A rubber lip that seals a turning seam in a robot arm needs something smooth to run on, because the painted, cast housing behind it would wear it away. The housing ends in a machined nose with a bore of 81 mm, chamfered 0.4 mm at its mouth; the lip presses axially at about 88 mm diameter, on a plane 0.8 mm in front of the nose's end, and turns at up to 30 rpm. A flange of 75 mm diameter turns inside, and the bore is free for 5 mm of depth. 8,000 are needed a year, replaceable without tools once the flange has been taken off.

Acetal is slippery and wears little against rubber, and at 8,000 a year it is injection moulded ready to use. The running face is a 0.8 mm lip that fills the given distance and reaches out to Ø89, past the rubber's track.

A short sleeve goes 2.2 mm into the nose and centres the ring. It has 0.5 mm of play on the diameter, which covers moulding scatter. No screw or glue is needed, since the rubber presses the ring against the nose. The rubber may drag it round, as it grips acetal harder than aluminium does; the ring then slides on the nose's machined end, and still spares the rubber. Inside, the sleeve leaves about 1 mm a side to the turning flange.

The sleeve's wall is 1.6 to 1.7 mm and tapers for release. Where lip and sleeve meet, the root has a radius of 0.4 mm and the heel behind it 1.2 mm. The wall halves from sleeve to lip, but the heel keeps the bend no thicker than the sleeve, so that it does not sink there, and the rounded root keeps the lip from cracking.

The model, in FreeCAD:

```python
"""Large wear ring. Centred in the housing's nose, and held against it by the rubber lip that runs on it.
The running face is z = 0; the nose ends at z = 0.8, and the sleeve goes up into it."""

import FreeCAD as App
import Part
from FreeCAD import Vector
from math import sin, tan

MOULDED_PLAY = 0.5
EDGE_BREAK = 0.3
WEAR_LIP = 0.8
WEAR_H, WEAR_ROOT = 3, WEAR_LIP / 2
NOSE_RELIEF = 1

port_r = 44.5
gear_d = 80
nose_d = gear_d + NOSE_RELIEF


def rounded(corners):
    """An outline of (x, z, corner radius)."""
    points = [Vector(x, 0, z) for x, z, radius in corners]
    bends = []
    for i, p in enumerate(points):
        radius = corners[i][2]
        if not radius:
            bends.append((p, p, p))
            continue
        to_last = (points[i - 1] - p).normalize()
        to_next = (points[(i + 1) % len(points)] - p).normalize()
        half = to_last.getAngle(to_next) / 2
        inward = (to_last + to_next).normalize()
        bends.append((p + to_last * (radius / tan(half)),
                      p + inward * (radius / sin(half) - radius),
                      p + to_next * (radius / tan(half))))
    edges = []
    for i, (start, middle, end) in enumerate(bends):
        edges.append(Part.LineSegment(bends[i - 1][2], start).toShape())
        if corners[i][2]:
            edges.append(Part.Arc(start, middle, end).toShape())
    return Part.Face(Part.Wire(edges))


def wear_ring_outline():
    """The lip's root is rounded with half its wall, and the heel behind it with one wall more."""
    r = (nose_d - MOULDED_PLAY) / 2
    return [(r - 1.7, 0, WEAR_ROOT + WEAR_LIP), (port_r, 0, 0), (port_r, WEAR_LIP, 0), (r, WEAR_LIP, WEAR_ROOT),
            (r, WEAR_H - EDGE_BREAK, 0), (r - EDGE_BREAK, WEAR_H, 0), (r - 1.6, WEAR_H, 0)]


ring = rounded(wear_ring_outline()).revolve(Vector(0, 0, 0), Vector(0, 0, 1), 360)

result = ring
Part.show(result)
```
